- Insulates the front half of a coolant bath's sides. The bath runs down to -15 °C; the room is at 22 °C with a dew point of 11 °C, and electrical parts stand close in front.
- The bath is 129 × 281 mm outside with 21 mm corner radii.
- Height to cover: 131 mm, from the underside of the bath's floor plate to the deck. The plate is 1.5 mm thick and stands out 2 mm beyond the walls.
- The deck is already welded on and overhangs all round, with a lip at its edge that hangs 14 mm below its underside, and the part is fitted from the front.
- A second jacket covers the rear half and meets this one halfway along the bath.
- A steel bulkhead stands 21 mm in front of the bath. The cabinet sides are 39 mm away.
- 400 a year.

With the deck in place, nothing can be slipped over the bath from above. The jacket is therefore a U that slides on from the front and ends halfway along each long side, where it butts against the rear one. It goes in 15 mm low, under the deck's lip, and is lifted against the deck before it is pushed home.

It is closed-cell EPDM foam, since damp air must not reach the cold steel through it. The bulkhead allows 21 mm, and I use 20 mm. With 0.04 W/mK for the foam and 8 W/m²K for still air, the skin stays at 22 − 37 × 0.125 / (0.5 + 0.125) = 14.6 °C. Foam of 10 mm would reach only 9.7 °C, below the dew point.

A flat strip of about 425 × 131 mm is cut from sheet and bent warm over a form. Its corners have a 21 mm inside radius, so they lie on the steel and can be glued without hollows. There is no relief for the floor plate's 2 mm edge; the foam gives way there.

CAD program (CadQuery, mm):

```python
"""Front jacket, drawn in its place in the cabinet: y = 0 is the cabinet's front face, z = 0 the ground under its feet."""

import cadquery as cq

HEIGHT = 559
T = 1
SHELF_Z = 407
BATH_W = 127
BATH_L = 279
BATH_R = 20
BATH_Y = 233
FOAM = 20
BATH_Z, BATH_TOP = SHELF_Z + FOAM, HEIGHT - T  # its rim is welded to the deck all round


def front_block(outside):
    """The front half of the bath's outline, grown by a distance from its wetted wall, up to the deck."""
    length = BATH_L / 2 + outside
    return (
        cq.Workplane("XY", origin=(0, BATH_Y - length, BATH_Z))
        .box(BATH_W + 2 * outside, length, BATH_TOP - BATH_Z, centered=(True, False, False))
        .edges("|Z and <Y")
        .fillet(BATH_R + outside)
    )


jacket = front_block(T + FOAM).cut(front_block(T))

result = jacket
```
